Two of the four rotors on a 30 g indoor toy quadcopter turn anticlockwise, seen from above. This is their propeller. Datum: the motor's top face, on the shaft's axis, with up positive.

- The steel shaft is 0.8 mm in diameter and ends at +6 mm.
- Fixed parts around the motor, from 2.3 mm radius outward, reach +2 mm. Catches on the guard stand at 17.6 mm radius, and a grid hangs at +9 mm.
- Each propeller carries 7.5 g in hover. At full throttle it must lift at least 11.5 g, on no more than 0.7 mN m at about 37,000 rpm.
- It must not slip or fly off, and must go on without glue or screws.
- It will strike curtains and fingers, so it should bend before it breaks.
- 400,000 are needed a year.

I choose three blades on a 32 mm circle, which leaves 1.6 mm to the catches. They are twisted from about 33° at 4 mm radius to 13° at the tip, because the tip moves faster. The chord is widest, 8.6 mm, near 9.5 mm radius. I estimate 14 g at full throttle for 0.65 mN m, still to be tested.

Injection moulded polypropylene bends in a crash. The blades are cambered by 3 % and 0.9 mm thick over most of their length, about the least our moulds fill there. They thin to 0.5 mm at the tip, with 0.25 mm edges.

The hub's foot sits at +2 mm, level with the tops of the fixed parts and clear inside them, so 4 mm of shaft enters it. The bore is 0.76 mm, with a chamfered mouth and a step that stops the shaft's end. A 0.5 mm vent lets the air out. At the shaft's surface the torque is only 0.65/0.4 = 1.6 N. The press fit stretches the bore by 5 %, which I accept for a joint with no other parts.

The model, in build123d:

```python
"""Propeller CCW. Here z = 0 is the hub's foot, 2 mm above the motor's top face. MOTOR_TOP and PROP_Z are heights above the ground that the craft stands on."""

from functools import cache
from build123d import *

MOTOR_TOP = 19
SHAFT_D = 0.8
SHAFT_LONG = 6
PROP_Z, HUB_HIGH, HUB_D, NECK_D, NECK_HIGH = 21, 5.1, 4.4, 3.2, 1.6
PROP_GRIP, PROP_VENT_D = 0.04, 0.5
BLADES, BLADE_CAMBER, BLADE_EDGE = 3, 0.03, 0.25
AEROFOIL = [(0.1, 0.8), (0.35, 1), (0.8, 0.8)]  # share of the chord from the leading edge, and of the thickness there
BLADE = [(1.2, 0.9, 4.6, -1.3, 3, 0.9), (4, 1.8, 4.6, -2.9, 1.6, 0.9), (7, 2.5, 4.4, -4.6, 0.6, 0.9), (9.5, 2.7, 4.1, -5.1, 0.5, 0.9),
         (12.5, 2.6, 3.5, -3.6, 1.3, 0.9), (14.6, 2.4, 3.3, -2.1, 2.1, 0.75), (15.9, 1.6, 3.1, -1, 2.5, 0.5)]  # in mid chord as thick as the mould fills


def outline(*points):
    """A polygon. A third number rounds that corner."""
    with BuildSketch() as sketch:
        Polygon(*[p[:2] for p in points], align=None)
        for x, y, radius in (p for p in points if len(p) == 3):
            fillet(sketch.vertices().sort_by_distance((x, y))[0], radius)
    return sketch.sketch


def turned(profile, start=0, end=360):
    """The (r, z) points of profile, revolved about z."""
    with BuildPart() as body:
        revolve(Rot(0, 0, start) * Plane.XZ.location * outline(*profile), Axis.Z, end - start)
    return body.part


def blade_section(x, lead_y, lead_z, trail_y, trail_z, thick):
    """A thin cambered aerofoil, which runs out to fine edges."""
    lead, trail = Vector(x, lead_y, lead_z), Vector(x, trail_y, trail_z)
    chord, edge = lead - trail, Vector(0, 0, BLADE_EDGE / 2)
    camber, half = Vector(0, -chord.Z, chord.Y) * BLADE_CAMBER, Vector(0, 0, thick / 2 * chord.length / chord.Y)
    stations = [(lead - chord * s + camber * (4 * s * (1 - s)), half * full) for s, full in AEROFOIL]
    with BuildLine() as line:
        Spline(lead + edge, *[p + rise for p, rise in stations], trail + edge)
        Line(trail + edge, trail - edge)
        Spline(trail - edge, *[p - rise for p, rise in reversed(stations)], lead - edge)
        Line(lead - edge, lead + edge)
    return Face(line.wire())


@cache
def make_propeller_ccw():
    with BuildPart() as blade:
        loft([blade_section(*row) for row in BLADE])
    bore, vent, stop = (SHAFT_D - PROP_GRIP) / 2, PROP_VENT_D / 2, MOTOR_TOP + SHAFT_LONG - PROP_Z
    with BuildPart() as propeller:
        with PolarLocations(0, BLADES):
            add(blade.part)
        add(turned([(0, 0), (NECK_D / 2, 0), (NECK_D / 2, NECK_HIGH - 0.5), (HUB_D / 2, NECK_HIGH), (HUB_D / 2, HUB_HIGH - 0.15), (HUB_D / 2 - 0.15, HUB_HIGH), (0, HUB_HIGH)], 60, 420))
        add(turned([(0, 0), (bore + 0.3, 0), (bore, 0.3), (bore, stop), (vent, stop), (vent, HUB_HIGH), (0, HUB_HIGH)]), mode=Mode.SUBTRACT)  # the shaft's end stops on the step
    return propeller.part


result = make_propeller_ccw()
```
